We need a cap that clamps two sealed ball screw bearings in their housing in a servo press. Take the lower bearing's underside as zero, with heights upward.

The outer ring is 47 outside and 37 inside, with its edge rounded by 1. The inner ring, 26 across, turns, as does a 28 mm collar from −6 to 0 and the 25 mm screw below it. The housing's 47 bore runs on down to its face at −5, which has four M5 threads 14 deep on a 57 circle. The barrel's bore around the cap is 72.

A rubber ring, 40 outside and 12 high, must be centred under the cap with its lower end at −25. The rising nut's screw heads come up to −19.

If a tool sticks on the way up, the screw pulls down on the lower bearing with up to 12.6 kN. Fifty a year.

The cap must press on the outer ring and on nothing else. Its nose, 46.9 mm across, enters the housing's bore and is opened to 38 mm, which keeps it off the inner ring and the seal. The flange stops 0.5 mm short of the housing; if the two faces met first, the screws would clamp the housing and leave the bearings loose.

It is turned from C45 and then drilled. A pull of 12.6 kN puts 12,600 / 4 / 14.2 mm² = 222 MPa in each M5 screw. The flange is 9.5 mm thick, so the heads can sink 6 mm and still have 3.5 mm of steel under them. At 70 mm across it clears the barrel by 1 mm all round.

The way through is 29 mm, 0.5 mm clear of the turning collar. A recess 40.4 mm across and 2 mm deep centres the rubber ring.

CAD program (CadQuery, mm):

```python
"""Bearing cap. z = 0 is its lower face, 15 below the lower bearing's underside."""

import cadquery as cq

CLEAR = {3: 3.4, 4: 4.5, 5: 5.5, 6: 6.6, 8: 9, 10: 11, 12: 13.5}
COUNTERBORE = {5: 10, 6: 11, 8: 14, 10: 20}
SUNK = {m: m + 1 for m in COUNTERBORE}  # a counterbore's depth
EDGE = 0.5
BEARING_D = 47
HOUSING_SPIGOT = 5
SHOULDER_BORE = 38
CAP_D = 70
CAP_T = 9.5
CAP_CIRCLE = 57
CAP_PLAY = 0.1
CAP_WEB = 12
CAP_WAY = 29
CAP_GAP = 0.5  # the cap stays off the housing, so that its screws clamp the outer rings
TOP_BUMPER_D = 40
TOP_BUMPER_SUNK = 2
TOP_BUMPER_PLAY = 0.4

CAP_TOP = CAP_T + CAP_GAP + HOUSING_SPIGOT

result = (
    cq.Workplane("XY")
    .circle(CAP_D / 2)
    .extrude(CAP_T)
    .faces(">Z")
    .workplane()
    .circle((BEARING_D - CAP_PLAY) / 2)
    .extrude(CAP_TOP - CAP_T)
    .faces(">Z")
    .edges()
    .chamfer(EDGE)
    .faces(">Z")
    .workplane()
    .cboreHole(CAP_WAY, SHOULDER_BORE, CAP_TOP - CAP_WEB)
    .faces("<Z")
    .workplane()
    .hole(TOP_BUMPER_D + TOP_BUMPER_PLAY, TOP_BUMPER_SUNK)
    .faces("<Z")
    .workplane()
    .polarArray(CAP_CIRCLE / 2, 0, 360, 4)
    .cboreHole(CLEAR[5], COUNTERBORE[5], SUNK[5], CAP_T)
)
```
